In a hand winch this shaft joins the crank and its load brake to the pinion. Positions run from the frame's middle toward the crank. The shaft turns in 20 mm bushes that reach from 44 to 52 mm on both sides. The pinion, bored 20 mm, has an 8 mm cross pin at 11.5 mm. The brake disc, threaded M16×2 through its 20 mm length, seats against the shaft at 52.5 mm. The crank's hub has the same thread from 75 to 100 mm and moves along it to work the brake; it must not back off more than 1 mm. The crank gives up to 104 N·m, and the pinion's teeth press 4.2 kN at 31 mm. The winch is used outdoors, and 2,000 are built a year.

The weakest place is the thread relief behind the brake disc's seat, 13 mm in diameter. If all of the crank's 104 N·m passes there, the shear stress is about 240 MPa. S355 yields in shear near 205 MPa, so the shaft is 42CrMo4, turned from bar bought quenched and tempered, then zinc-plated.

The plain part is 19.94 mm in diameter and runs from −54 to 52.5 mm, through both bushes and the pinion. Its end is the shoulder for the brake disc. An 8 mm cross hole at 11.5 mm takes the pinion's pin.

From 56 to 101 mm the shaft is threaded M16×2 for the disc and the crank's hub. There it steps down to an M10 end 16 mm long. A washer and lock nut on that step stand 1 mm beyond the hub, so the hub can ease the brake by half a turn but cannot come off.

The part in OpenSCAD (millimetres):

```openscad
// Winch shaft.

$fn = 96;

SHAFT_D = 20;
SHAFT_START = -54;
DISC_Z = 52.5;
SHAFT_THREAD = 16;
SHAFT_END = 101;
SHAFT_TIP = 16;
PINION_Z = 19.5;
PINION_HUB_L = 16;
PINION_PIN = 8;

CHAMFER = 1;
DISC_NECK_D = 13;
DISC_NECK_L = 3.5;
TIP_NECK_D = 7.7;
TIP_NECK_L = 2.5;
TIP_D = 10;

d = SHAFT_D - 0.06;

module shaft() {
    tip_z = SHAFT_END + SHAFT_TIP;

    rotate_extrude()
        polygon([
            [0, SHAFT_START],
            [d / 2 - CHAMFER, SHAFT_START],
            [d / 2, SHAFT_START + CHAMFER],
            [d / 2, DISC_Z],
            [DISC_NECK_D / 2, DISC_Z],
            [DISC_NECK_D / 2, DISC_Z + DISC_NECK_L],
            [SHAFT_THREAD / 2, DISC_Z + DISC_NECK_L],
            [SHAFT_THREAD / 2, SHAFT_END - CHAMFER],
            [SHAFT_THREAD / 2 - CHAMFER, SHAFT_END],
            [TIP_NECK_D / 2, SHAFT_END],
            [TIP_NECK_D / 2, SHAFT_END + TIP_NECK_L],
            [TIP_D / 2, SHAFT_END + TIP_NECK_L],
            [TIP_D / 2, tip_z - CHAMFER],
            [TIP_D / 2 - CHAMFER, tip_z],
            [0, tip_z]
        ]);
}

module pin_hole() {
    translate([0, 0, PINION_Z - PINION_HUB_L / 2])
        rotate([90, 0, 0])
            cylinder(d = PINION_PIN, h = 2 * d, center = true);
}

difference() {
    shaft();
    pin_hole();
}
```
